A robot's front bumper slides on two rods. A cross shaft with a lever at each rod makes both move together. This part carries one end of that shaft under a steel rail.

Measure outward along the shaft from the lever's outer face:

- The shaft, 10 mm in diameter, ends at 13.7 mm.
- The rail has two 4.5 mm holes for M4, at 24 and 37 mm, straight above the shaft. Its sheet is 2 mm thick.
- The shaft's axis lies 10 mm below the rail's underside.
- The rail's downturned leg stands 11 mm ahead of the axis.

The shaft swings through 43° at each touch. A hit at the bumper's far end puts 75 N on the journal, fore or aft. The part also keeps the shaft from wandering endways. It sees dust and damp, and nobody will grease it. 200 are needed a year.

Short swings, no grease and 75 N suit a plain plastic bearing. The shaft bears over 11 mm, so the pressure is 75/(10 × 11) = 0.7 MPa, which is light for acetal. Bearing and bracket can therefore be one piece, milled from bar.

The block is 18 × 20 × 42 mm and starts 2 mm outside the lever. At 18 mm wide it clears the rail's leg by 2 mm; at 20 mm high it puts the axis at its middle.

The bore is 10.1 mm, 12 mm deep and blind. Its floor leaves 0.3 mm beyond the shaft's end, so two facing blocks locate the shaft without collars. A 0.5 mm lead-in helps the shaft enter.

Two M4 threads, 12 mm deep, are tapped into the top beyond the end of the bore, so the screws cannot reach the journal.

CAD program (CadQuery, mm):

```python
"""Link block. Carries an end of the bumper's cross shaft in its blind bore.

z runs outward along the shaft's axis from the block's inner face, which lies 2 mm outside the lever's outer face; y points up to the rail."""

import cadquery as cq

LINK_D = 10
LINK_BLOCK = (18, 20, 42)
LINK_JOURNAL = 12
LINK_SCREWS = (22, 35)
PITCH = {2: 0.4, 3: 0.5, 4: 0.7, 5: 0.8, 6: 1, 8: 1.25}
LEAD_IN = 0.5


def tap(wp, d, depth):
    """Blind threads, with the tap drill's run-out."""
    return wp.cboreHole(d - PITCH[d], d, depth, depth + 3 * PITCH[d])


def bore(wp, d, depth):
    """Fitting holes with a lead-in."""
    return wp.hole(d, depth).faces("<Z").edges("%CIRCLE").chamfer(LEAD_IN)


bearing = cq.Workplane("XY").box(*LINK_BLOCK, centered=(True, True, False))
bearing = bore(
    bearing.faces("<Z").workplane(origin=(0, 0, 0)), LINK_D + 0.1, LINK_JOURNAL
)
bearing = tap(
    bearing.faces(">Y")
    .workplane(origin=(0, 0, 0))
    .pushPoints([(0, z) for z in LINK_SCREWS]),
    4,
    12,
)

result = bearing
```
